A silver inlay fills the front half of a round emblem in the top of a station's door, and also carries a sliding flap. The door's skin is 3.4 mm thick. It has two quarter-round windows from a 180 mm circle, parted by a strip along y, 41 mm wide at the circle's middle and 43 mm at its front, and bends down from 88.5 mm in front of the circle's middle. The flap, 38 wide and 2.2 thick, slides under the strip, its top 0.2 mm below the skin, and reaches 62 mm forward of the middle. Below, a wall's edge lies 5.6 mm under the skin at y −8, and steel angles begin 97 mm to either side. Only fingers press on it. One per station makes 200,000 a year.

Two silver fields and a track for the flap could be three pieces; one moulding joins them under the strip. PC-ABS takes paint and welds to a door of the same plastic. As a separate piece it is painted without masking the door, only its own weld faces.

The plate is 2.2 mm thick and lies against the skin's underside, so the fields look sunken. A sloped ring at the edge rises 3.7 mm, which brings it 0.3 mm proud of the door. A solid ring would be 5.9 mm thick with the plate, 2.7 times the wall beside it, and would sink visibly under the paint. So each arc has a groove in the underside, from 83.6 to 87.6 mm radius and 3.6 mm deep at its outer side, with its inner side parallel to the ring's slope and its ends 2 mm short of the arc's; that leaves walls of 2 to 2.3 mm. The plate reaches 4 mm past the windows as a weld flange, to 94 mm, short of the steel angles. At the front it is cut straight at 88.5 mm, where the skin starts to bend.

The flap's trough is 38.4 mm wide, 2.5 deep and 64 long, which leaves 2 mm beyond the flap's end. Its floor brings the depth to 4.7 mm, clear of the wall below.

CAD program (build123d, mm):

```python
"""Door trim."""

from build123d import *

DRAFT = 1
THICK = 3.4
SKIN_Y = 106.5
SKIN_R = 18
DISC_D = 180
STRIP_W = 41
TRIM_T = 2.2
FLAP_W = 38
FLAP_T = 2.2
FLAP_TRAVEL = 42
ORIGIN = [(0, 0)]


def disc(d, at=ORIGIN):
    with BuildSketch() as sketch:
        with Locations(at):
            Circle(d / 2)
    return sketch.sketch


def oblong(w, h, r=0, at=ORIGIN):
    with BuildSketch() as sketch:
        with Locations(at):
            RectangleRounded(w, h, r) if r else Rectangle(w, h)
    return sketch.sketch


def span(x0, x1, y0, y1, r=0):
    return oblong(abs(x1 - x0), abs(y1 - y0), r, [((x0 + x1) / 2, (y0 + y1) / 2)])


def outline(points, r=0):
    """A polygon with all corners rounded by r, or each by its own third number."""
    with BuildSketch() as sketch:
        with BuildLine():
            Polyline([point[:2] for point in points], close=True)
        make_face()
        if r:
            fillet(sketch.vertices(), r)
        for x, y, own in (point for point in points if len(point) > 2):
            fillet(sketch.vertices().sort_by_distance((x, y, 0))[0], own)
    return sketch.sketch


def joined(*sketches, less=(), r=0):
    """Sketches united, others cut from them, and the sharp corners rounded."""
    with BuildSketch() as sketch:
        for item in sketches:
            add(item)
        for item in less:
            add(item, mode=Mode.SUBTRACT)
        if r:
            ends = lambda v: [e.tangent_at(k) for e in sketch.edges() for k in (0, 1) if (e @ k - v.center()).length < 1e-4]
            fillet([v for v in sketch.vertices() if abs(ends(v)[0].dot(ends(v)[1])) < 0.99], r)
    return sketch.sketch


def rise(sketch, z0, z1, draft=DRAFT, on=Plane.XY, mode=Mode.ADD):
    """The sketch at z0, extruded to z1 and narrowing by the draft."""
    solids = []
    for face in sketch.faces():
        face = face if face.normal_at().Z > 0 else -face
        solid = extrude(face, amount=abs(z1 - z0), taper=draft, mode=Mode.PRIVATE).solid()
        solids.append(on.location * Pos(0, 0, z0) * (solid if z1 > z0 else solid.mirror(Plane.XY)))
    add(solids, mode=mode)


def sink(sketch, z0, z1, draft=DRAFT, on=Plane.XY):
    """A pocket with its mouth at z0."""
    rise(sketch, z0, z1, draft, on, Mode.SUBTRACT)


def turned(profile, at=ORIGIN, on=Plane.XY, mode=Mode.ADD):
    """A profile of (radius, z), revolved about z at each place."""
    solid = revolve(Plane.XZ.location * outline(profile).face(), Axis.Z, mode=Mode.PRIVATE).solid()
    add([on.location * Pos(x, y) * solid for x, y in at], mode=mode)


side = -1
trough = FLAP_TRAVEL + 22

r = DISC_D / 2
with BuildPart() as groove:  # cores the ring from below, and ends 2 mm short of each arc's ends
    turned([(r - 6.4, -TRIM_T), (r - 2.5, 1.4), (r - 2.4, -TRIM_T)])
    sink(joined(span(-100, 100, side * 2.3, -side * 100), span(-STRIP_W / 2 - 3.1, STRIP_W / 2 + 3.1, -100, 100)), 2, -3)
with BuildPart() as part:
    turned([(r - 7, 0), (r - 3, THICK + 0.3), (r - 0.7, THICK + 0.3), (r - 0.25, 0)])
    sink(joined(span(-100, 100, side * 0.3, -side * 100), span(-STRIP_W / 2 - 1.1, STRIP_W / 2 + 1.1, -100, 100)), 0, 5, 0)
    rise(joined(disc(DISC_D + 8), less=[span(-100, 100, side * 0.3, -side * 100), span(-100, 100, side * (SKIN_Y - SKIN_R), side * 100)]), 0, -TRIM_T, 0)
    rise(span(-FLAP_W / 2 - 2.4, FLAP_W / 2 + 2.4, side * 0.3, side * (trough + TRIM_T)), -TRIM_T, -FLAP_T - 0.3 - TRIM_T, 0)
    sink(span(-FLAP_W / 2 - 0.2, FLAP_W / 2 + 0.2, 0, side * trough), 0, -FLAP_T - 0.3, 0)
    add(groove.solids(), mode=Mode.SUBTRACT)

result = part.part
```
